A 6 mm steel shaft, threaded for part of its length, swings in a fixed plywood plate 18 mm thick. Design the bearing piece between them. It turns with the shaft: nuts clamp it lengthwise between two washers, 12 mm across. However tight those nuts are, the shaft must still swing freely, and the washers must keep it from sliding out of the plate. The plate's hole will be drilled 0.4 mm larger than your part.

The shaft swings through 87° and back ten times a minute, for some 430,000 cycles. At worst it is pushed sideways with 35 N, 66 mm in front of the plate. No oil, dry room. Two a year are needed.

If the nuts clamped the plate, the shaft would stick. The sleeve is therefore 18.6 mm long, 0.6 mm more than the plate, so the washers grip the sleeve and the wood keeps some end play.

It is 9 mm outside. In a 9.4 mm hole, 12 mm washers still overlap the wood by 1.3 mm all round, which holds the shaft in place. The bore is 6.2 mm, so it slides over the thread, and the wall is 1.4 mm.

The smooth outside keeps the thread from filing the hole larger. At worst the push tilts the sleeve in the hole, 66 + 9 = 75 mm from the middle of the plate, and the pressure is highest at the front edge. There it is about 35 / (9 × 18) + 6 × 35 × 75 / (9 × 18²) = 5.6 N/mm², still low enough for plywood, which crushes at some 20 N/mm² in its plane.

Brass runs dry against plywood and cuts easily. The sleeve is turned, drilled and parted from bar.

The model, in OpenSCAD:

```openscad
// Pivot sleeve.

$fn = 96;

PLY = 18;
FLOAT = 0.6;
LINK_SLEEVE_D = 9;
SLEEVE_PLAY = 0.2;
THREAD = 6;
EPS = 0.01;

module sleeve(thread, d, length) {
    difference() {
        cylinder(d = d, h = length);
        translate([0, 0, -EPS])
            cylinder(d = thread + SLEEVE_PLAY, h = length + 2 * EPS);
    }
}

sleeve(THREAD, LINK_SLEEVE_D, PLY + FLOAT);
```
